A wheel for the third stage of a servo's gear train, 30,000 a year. It runs greased in a closed case.

- Datum: upper face of the output wheel, which turns just below; heights are from there.
- Driven by an 11-tooth pinion: module 0.3, 20°, profile shift +0.45, axis 9.0 mm away, full teeth from −0.05 to 2.8 mm. Reduction 49:11.
- Sits on its own pinion for good: 13 teeth, module 0.4, 25°, shift +0.5, ground down to Ø5.7. That pinion's step is at 0.25 mm, and its end at 2.8 mm.
- Beside it stands the output shaft's neck, Ø6.6, 11.0 mm from this wheel's axis.
- Load at stall: 1.06 N m, so 144 N at the teeth. The flanks then bear an estimated 2300 MPa.

Aluminium would be lighter, but 2300 MPa on the flanks rules it out. The wheel is 16MnCr5, hobbed and case-hardened to 58 HRC.

It is a plain disc with 49 teeth, 2.4 mm thick. Resting on the pinion's step, it fills the height from 0.25 to 2.65 mm. So it clears the output wheel by 0.25 mm, and its whole width stays on the driving pinion's teeth.

The profile shift of −0.45 balances the pinion's +0.45 and keeps the centres at 9.0 mm. It also brings the tips down to Ø15.03, which leaves just under 0.2 mm to the output shaft's neck.

The bore is broached to the shape of the pinion's ground-down teeth, 0.02 mm tight across their tips. Flanks carry the 1.06 N m, and the press fit only has to keep the two together. I leave the web solid.

The model, in CadQuery:

```python
"""Third wheel, drawn upside down: z = 0 is its upper face, 2.65 mm above the brief's datum. It is the same either way up."""

from math import acos, cos, pi, radians, sin, tan
import cadquery as cq


class Gear:
    """An involute spur gear; its addendum is in modules."""

    def __init__(self, module, teeth, shift, backlash, addendum=1.0, pressure_angle=20):
        self.module = module
        self.teeth = teeth
        self.shift = shift
        self.backlash = backlash
        self.addendum = addendum
        self.pressure_angle = pressure_angle

    @property
    def pitch_r(self):
        return self.module * self.teeth / 2

    @property
    def tip_r(self):
        return self.pitch_r + self.module * (self.addendum + self.shift)

    @property
    def root_r(self):
        return self.pitch_r - self.module * (1.25 - self.shift)


THIRD_WHEEL = Gear(0.3, 49, -0.45, 0.015)
THIRD_PINION = Gear(0.4, 13, 0.5, 0.015, 0.95, 25)
PRESS = 0.02
THIRD_FACE = 2.4
THIRD_HUB = (5.7, 5.0)


def polar(r, angle):
    return r * cos(angle), r * sin(angle)


def teeth(gear, press=0):
    """An involute gear's section, with a tooth on +x and fully rounded roots; press thins its teeth."""
    slant = radians(gear.pressure_angle)
    base = gear.pitch_r * cos(slant)
    half_at_base = (gear.module * (pi / 2 + 2 * gear.shift * tan(slant)) - gear.backlash - press) / (2 * gear.pitch_r) + tan(slant) - slant
    foot = max(base, gear.root_r + gear.module * 0.25)
    flank = [(r, half_at_base - tan(acos(base / r)) + acos(base / r)) for r in (foot, 0.6 * foot + 0.4 * gear.tip_r, gear.tip_r)]
    step = 2 * pi / gear.teeth
    section = cq.Workplane("XY").moveTo(*polar(foot, -flank[0][1]))
    for middle in (k * step for k in range(gear.teeth)):
        rising, falling = [polar(r, middle - a) for r, a in flank], [polar(r, middle + a) for r, a in flank[::-1]]
        section = (
            section.threePointArc(rising[1], rising[2])
            .threePointArc(polar(gear.tip_r, middle), falling[0])
            .threePointArc(falling[1], falling[2])
            .threePointArc(polar(gear.root_r, middle + step / 2), polar(foot, middle + step - flank[0][1]))
        )
    return section.close()


def spline_bore(gear, hub, depth):
    """The broached bore that grips a pinion's ground-down teeth on their tips and flanks."""
    return (
        teeth(gear, PRESS / 2).extrude(depth)
        .intersect(cq.Workplane("XY").circle((hub[0] - PRESS) / 2).extrude(depth))
        .union(cq.Workplane("XY").circle(hub[1] / 2).extrude(depth))
    )


result = teeth(THIRD_WHEEL).extrude(THIRD_FACE).cut(spline_bore(THIRD_PINION, THIRD_HUB, THIRD_FACE))
```
